In a robot joint, an output flange turns inside the mouth of a die-cast aluminium housing. Design the part that fills the gap and gives the flange's O-ring a surface to run on. Heights are measured inward from the housing's mouth.

- Housing: bore 111.4 mm, 6 mm deep, ending at a ledge of 110.4 mm bore.
- Flange: 96 mm diameter. Its greased O-ring has a 1.5 mm cord in a groove 2.1 mm wide, centred at 2 mm, with a floor of 93.8 mm diameter. A running O-ring wants 10 to 15 % of squeeze.
- The flange is already in place, with its O-ring, when this part goes in from outside.
- Motion: up to 180°/s, both ways; the seal drags with about 2 N m.
- The joint warms by some 40 K. Dust and splashes must stay out.
- It must be renewable. 21,000 a year.

An acetal ring would run well, but it grows faster than the housing: over 40 K about 0.19 mm more at this radius, far beyond any bond line. Aluminium 6061 grows with the housing, and hard anodising gives it the running surface. I turn it from tube.

The bore is 96.4 mm. From the groove's floor that leaves 1.3 mm for a 1.5 mm cord, a squeeze of 13 %, and 0.2 mm a side beside the flange.

Because the ring slides over an O-ring that is already there, the inner end of its bore opens to 97.6 mm and tapers down over 1.6 mm. The straight track still reaches well past the groove.

Outside, 0.04 mm a side is left for a weak retainer, which both holds and seals. At 2 MPa it bears more than 200 N m against the seal's 2, and a puller can still draw the ring. A 0.3 mm chamfer leads it into the housing.

The model, in CadQuery:

```python
"""Large wear ring. Its axis is z; the housing's mouth lies at z = -63.4, and inward is +z."""

import cadquery as cq

MOUTH = -63.4
GEAR_R = 55  # size 25 hat-type strain wave unit
FLANGE_R = 48
WEAR_THICK = 6
WEAR_STEP = 0.7
WEAR_PLAY = 0.2
BOND = 0.04


def wear_ring_section():
    """The output flange's greased seal runs in its hard anodised bore. It grows with the housing, and its bond line both holds and seals it."""
    inner, outer, top = FLANGE_R + WEAR_PLAY, GEAR_R + WEAR_STEP - BOND, MOUTH + WEAR_THICK
    return [(inner, MOUTH), (outer, MOUTH), (outer, top - 0.3), (outer - 0.3, top), (inner + 0.6, top), (inner, top - 1.6)]


points = wear_ring_section()

result = cq.Workplane("XZ").polyline(points).close().revolve(360, (0, 0, 0), (0, 1, 0))
```
